- Drives two legs of a walking toy, one from each face, half a turn apart.
- Datum: the side case's middle plane, on the gear's axis.
- Driven by a 16-tooth pinion, module 1, 20°, 5 mm wide, 18 mm away; 1.25:1.
- Case: a 16.7 mm round window in each plate, from 2.7 to 5 mm off the middle; thrust rings at 2.7 mm.
- Crank pegs: pressed in by hand, 5.5 mm off the axis, with a 4 mm choice as well. Tapered shanks 9 mm long, core 2.9 mm, crushable ribs 3.2 mm across.
- The rods' backs run 5.4 mm off the middle and sweep over the case.
- Design load: 14 N on one peg, with the legs held still.
- 106 rpm, dry; 400,000 a year.

Pegs on both faces leave no place for a fixed axle, so the gear runs on its own rims. They are 16.5 mm across, with 0.2 mm of play in the windows, and wide enough to hold every peg hole. They end 5.2 mm off the middle: proud of the case's plates, yet 0.2 mm short of the rods.

Twenty teeth of module 1 give the ratio. The gear is moulded in ABS.

The four holes are 3 mm wide and go right through, because a 9 mm shank passes the middle. Each narrows toward the middle, to match the peg's taper. Two lie at 5.5 mm, for the normal step, and two at 4 mm. Tubes of 5.2 mm round the holes, joined by 2.4 mm ribs, carry the peg load into the rim. Between them the web is only 1.6 mm thick.

Two small wells in one face keep the gates' scars below it.

The model, in FreeCAD:

```python
"""Crank gear."""

import math

import FreeCAD as App
import Part
from FreeCAD import Vector

DRAFT = 0.6  # degrees
SLOPE = math.tan(math.radians(DRAFT))
LEAD = 0.3  # lead-in chamfer
THROW = 5.5
SHORT_THROW = 4
RIM_U = 5.2
SIDE_M = 1
CRANK_Z = 20
SIDE_FACE = 5
SIDE_BACKLASH = 0.2
RIM_D, RIM_WALL, WEB_T = 16.5, 1, 1.6
PEG_HOLE, TUBE_D, CENTRE_TUBE_D, CENTRE_HOLE = 3, 5.2, 4.8, 2.2
GATE_WELL_Y, GATE_WELL_D, GATE_WELL_DEPTH = 6.9, 1.6, 0.3  # they keep the gates' scars under the crank gear's face


def polar(radius, angle):
    return Vector(radius * math.cos(math.radians(angle)), radius * math.sin(math.radians(angle)), 0)


def both_ends(point):
    return [point, (-point[0], point[1])]


def involute(angle):
    return math.tan(angle) - angle


def half_tooth(module, teeth, radius):
    """Half the angle of a 20 degree tooth at a radius, in radians."""
    pressure = math.radians(20)
    base = module * teeth / 2 * math.cos(pressure)
    return math.pi / 2 / teeth + involute(pressure) - involute(math.acos(min(1, base / radius)))


def gear_outline(module, teeth, backlash, inset=0.0):
    """Involute spur teeth, one of them on +x, thinned by half the backlash. The whole outline is drawn in by inset."""
    pitch = module * teeth / 2
    root, tip = pitch - 1.25 * module, pitch + module
    start = max(root - 0.02, pitch * math.cos(math.radians(20)))
    radii = [start + k * (tip - start) for k in (0, 0.4, 1)]
    flank = [polar(r, math.degrees(half_tooth(module, teeth, r) - backlash / 4 / pitch)) for r in radii]

    # the flank's arc keeps its centre, and the radial line under it moves sideways
    circle = Part.Circle(*flank)
    centre, radius = circle.Center, circle.Radius - inset
    angle = math.atan2(flank[0].y, flank[0].x)
    along = Vector(math.cos(angle), math.sin(angle), 0)
    across = Vector(-math.sin(angle), math.cos(angle), 0)
    foot = along * math.sqrt((root - inset) ** 2 - inset ** 2) - across * inset
    reach = centre.dot(along) + math.sqrt(radius ** 2 - (centre.dot(across) + inset) ** 2)
    first = along * reach - across * inset
    middle = centre + (flank[1] - centre) * (radius / circle.Radius)
    x = flank[2].x - inset
    last = Vector(x, centre.y + math.sqrt(radius ** 2 - (x - centre.x) ** 2), 0)

    upper = [foot, first, middle, last]
    lower = [Vector(p.x, -p.y, 0) for p in upper]
    gap = polar(root - inset, 180 / teeth)
    edges = []
    for k in range(teeth):
        turn = App.Rotation(Vector(0, 0, 1), 360 * k / teeth)
        following = App.Rotation(Vector(0, 0, 1), 360 * (k + 1) / teeth)
        a = [turn.multVec(p) for p in lower]
        b = [turn.multVec(p) for p in upper]
        edges += [
            Part.LineSegment(a[0], a[1]).toShape(),
            Part.Arc(a[1], a[2], a[3]).toBSpline().toShape(),
            Part.LineSegment(a[3], b[3]).toShape(),
            Part.Arc(b[3], b[2], b[1]).toBSpline().toShape(),
            Part.LineSegment(b[1], b[0]).toShape(),
            Part.Arc(b[0], turn.multVec(gap), following.multVec(lower[0])).toBSpline().toShape(),
        ]
    return Part.Wire(edges)


def turned(points):
    """A solid of revolution about z, from (radius, z) points."""
    corners = [Vector(r, 0, z) for r, z in points]
    face = Part.Face(Part.makePolygon(corners + corners[:1]))
    return face.revolve(Vector(0, 0, 0), Vector(0, 0, 1), 360)


def boss(diameter, start, end, lead=0.0):
    """A round boss along z, of that diameter at start, drafted toward its end."""
    return rod(diameter, start, end, lead, SLOPE)


def rod(diameter, start, end, lead=0.0, slope=0.0):
    """A plain round along z, with a lead-in at its end."""
    radius, way = diameter / 2 - slope * abs(end - start), math.copysign(lead, end - start)
    tip = [(radius, end - way), (radius - lead, end)] if lead else [(radius, end)]
    return turned([(0, start), (diameter / 2, start), *tip, (0, end)])


def bore(diameter, mouth, end, lead=LEAD, slope=0.0):
    """The room of a hole along z, with a lead-in at its mouth."""
    radius, way = diameter / 2, math.copysign(lead, end - mouth)
    return turned([(0, mouth), (radius + lead, mouth), (radius - slope * lead, mouth + way), (radius - slope * abs(end - mouth), end), (0, end)])


def socket(diameter, mouth, end):
    """A drafted hole. What is pressed into it has the same taper."""
    return bore(diameter, mouth, end, LEAD, SLOPE)


def rib(length, width, floor, top):
    """A rib along x, of that width at its top, drafted wider toward the floor."""
    x, foot = -length / 2, width / 2 + SLOPE * (top - floor)
    corners = [Vector(x, -foot, floor), Vector(x, foot, floor), Vector(x, width / 2, top), Vector(x, -width / 2, top)]
    return Part.Face(Part.makePolygon(corners + corners[:1])).extrude(Vector(length, 0, 0))


def make_pockets(holes):
    """The room between the rim, the tubes and the ribs, down to the web."""
    floor = WEB_T / 2
    depth = RIM_U - floor
    inset = SLOPE * depth
    radius = RIM_D / 2 - RIM_WALL
    room = Part.makeCone(radius - inset, radius, depth, Vector(0, 0, floor))
    kept = [
        Part.makeCone(CENTRE_TUBE_D / 2 + inset, CENTRE_TUBE_D / 2, depth, Vector(0, 0, floor)),
        rib(2 * THROW, 2.4, floor, RIM_U),
        rib(RIM_D, 2.4, floor, RIM_U).rotated(Vector(0, 0, 0), Vector(0, 0, 1), 90),
    ]
    for x, y in holes:
        kept.append(Part.makeCone(TUBE_D / 2 + inset, TUBE_D / 2, depth, Vector(x, y, floor)))
    return room.cut(kept)


def make_crank_gear():
    """Its rims run in the case's windows. The holes on x give the full throw, those on y a shorter one."""
    holes = [*both_ends((THROW, 0)), (0, SHORT_THROW), (0, -SHORT_THROW)]
    height = SIDE_FACE / 2
    bottom = gear_outline(SIDE_M, CRANK_Z, SIDE_BACKLASH)
    top = gear_outline(SIDE_M, CRANK_Z, SIDE_BACKLASH, SLOPE * height).translated(Vector(0, 0, height))
    gear = Part.makeLoft([bottom, top], True, True)
    gear = gear.fuse(boss(RIM_D, height, RIM_U, LEAD)).removeSplitter()
    gear = gear.cut(make_pockets(holes))
    for x, y in holes:
        gear = gear.cut(socket(PEG_HOLE, RIM_U, 0).translated(Vector(x, y, 0)))
    gear = gear.cut(boss(CENTRE_HOLE, RIM_U, 0))
    gear = gear.fuse(gear.mirror(Vector(0, 0, 0), Vector(0, 0, 1))).removeSplitter()
    for y in (GATE_WELL_Y, -GATE_WELL_Y):
        gear = gear.cut(rod(GATE_WELL_D, RIM_U, RIM_U - GATE_WELL_DEPTH, 0.2).translated(Vector(0, y, 0)))
    return gear


result = make_crank_gear()
Part.show(result)
```
